- Hangs a spray nozzle under a drone's motor pod. The hose runs outside, so no liquid passes through this piece.
- Datum: z = 0 at the pod's deck, on the rotor's axis.
- Upper end: a rubber mount with an 11.5 mm blind bore, from its mouth at z -88 to its end at z -55. Rubber grip alone holds it.
- Lower end: the nozzle's socket, 18 mm deep, floor at z -225. Its bore widens from 12.05 mm at the floor to 12.4 mm at the mouth. An M3 bolt crosses it 9 mm above the floor.
- A knock of 50 N at the nozzle tip, z -279, must not leave it bent.
- Pesticide and fertiliser splash; low mass wanted.
- 12,000 a year.

A straight piece, loaded only when something hits the nozzle, is best cut from stock tube. It needs no mould, and a spare costs little.

The outside is 12 mm: 0.05 mm of room at the floor of the nozzle's socket and 0.4 mm at its mouth, and 0.5 mm of squeeze in the rubber. From the bore's end at z -55 to the socket's floor at z -225 is 170 mm, the length.

The knock bends it most at the mount's mouth: 50 N x 0.191 m = 9.6 N·m. With a 1 mm wall the section modulus is 88 mm³, so the stress is 109 MPa against 276 for 6061-T6. A solid rod would weigh more than three times as much for strength that isn't needed.

One 3.1 mm hole crosses the tube 9 mm from its lower end, for the bolt, where bending is small. Anodising protects the surface from splash.

The part in CadQuery (millimetres):

```python
"""Spray rod. Here z = 0 is its lower end, which lies at z -225 from the pod's deck."""

import cadquery as cq

ROD_D = 12
ROD_WALL = 1
ROD_L = 170
ROD_BOLT = 9


def tube(d, wall, length):
    return cq.Workplane("XY").circle(d / 2).circle(d / 2 - wall).extrude(length)


bolt_hole = (
    cq.Workplane("XZ")
    .moveTo(0, ROD_BOLT)
    .circle(3.1 / 2)
    .extrude(ROD_D, both=True)
)

rod = tube(ROD_D, ROD_WALL, ROD_L).cut(bolt_hole)

result = rod
```
